Cupboard doors in a traditional cabinet have a frame round a wide wooden panel. This is the panel.

- The frame is 20 mm thick. A groove runs round its inside, 6 mm wide and 8 mm deep, starting 10 mm behind the frame's face.
- From groove bottom to groove bottom the frame measures 183.75 mm across and 579 mm high.
- Soft spacers in the grooves keep the panel centred. They are 3 mm thick and work squeezed to about 2 mm.
- The panel's front should come about level with the frame's face and catch the light at its edges.
- Room humidity goes from 30 to 60% over the year. The door must neither burst nor rattle.
- The shop's boards are under 200 mm wide.

Four doors per cabinet, 240 panels a year, stained red-brown.

A solid panel moves, so it floats. Cherry with the grain upright grows about 1.2% across from winter to summer: 2.2 mm on this width. The panel is 179.75 x 575 mm, which leaves 2 mm at every edge and 6 mm still in the groove. It is never glued, and it comes from a single board.

The edge is a flat tongue, 5.8 mm thick, so it slides in the 6 mm groove. The tongue is 8 mm wide, as deep as the groove; even if the panel swells right to the bottom, the bevel doesn't wedge the frame open.

From the tongue a bevel 22 mm wide rises to a small 3 mm step and a flat field. These are the edges that catch the light. At 16 mm thick, the field comes within about 0.1 mm of the frame's face.

The outline and the four bevels are routed from the front, with the back left flat.

CAD program (FreeCAD, mm):

```python
"""Raised panel. Its back lies at y = 0."""

import FreeCAD as App
import Part
from FreeCAD import Vector

FIT = 0.2
GAP = 2.5  # round doors and drawer fronts
WIDTH = 1396
PILASTER_W, MUNTIN_W = 103, 40
DOORWAY_H = 684
OPENING_W = WIDTH - 2 * PILASTER_W
DOORWAY_W = (OPENING_W - MUNTIN_W) / 2
DOOR_W, DOOR_H = (DOORWAY_W - 3 * GAP) / 2, DOORWAY_H - 2 * GAP
FRAME_W, QUIRK, OVOLO = 50, 2, 6  # flat of a stile or rail, and its moulding
STICK = QUIRK + OVOLO
GROOVE_W = 6
PANEL_ROOM = 2
PANEL_T, PANEL_BEVEL, PANEL_STEP = 16, 22, 3

size_x = DOOR_W - 2 * (FRAME_W + PANEL_ROOM)
size_y = DOOR_H - 2 * (FRAME_W + PANEL_ROOM)
tongue = GROOVE_W - FIT


def outline(inset, y):
    """Rectangle at depth y, inset from the panel's edges."""
    x = size_x / 2 - inset
    z = size_y / 2 - inset
    return Part.makePolygon(
        [
            Vector(-x, y, -z),
            Vector(x, y, -z),
            Vector(x, y, z),
            Vector(-x, y, z),
            Vector(-x, y, -z),
        ]
    )


field = Part.makeLoft(
    [
        outline(STICK, -tongue),
        outline(STICK + PANEL_BEVEL, -(PANEL_T - PANEL_STEP)),
        outline(STICK + PANEL_BEVEL + PANEL_STEP, -PANEL_T),
    ],
    True,  # solid
    True,  # ruled
)
panel = Part.makeBox(
    size_x, tongue, size_y, Vector(-size_x / 2, -tongue, -size_y / 2)
).fuse(field)

result = panel
Part.show(result)
```
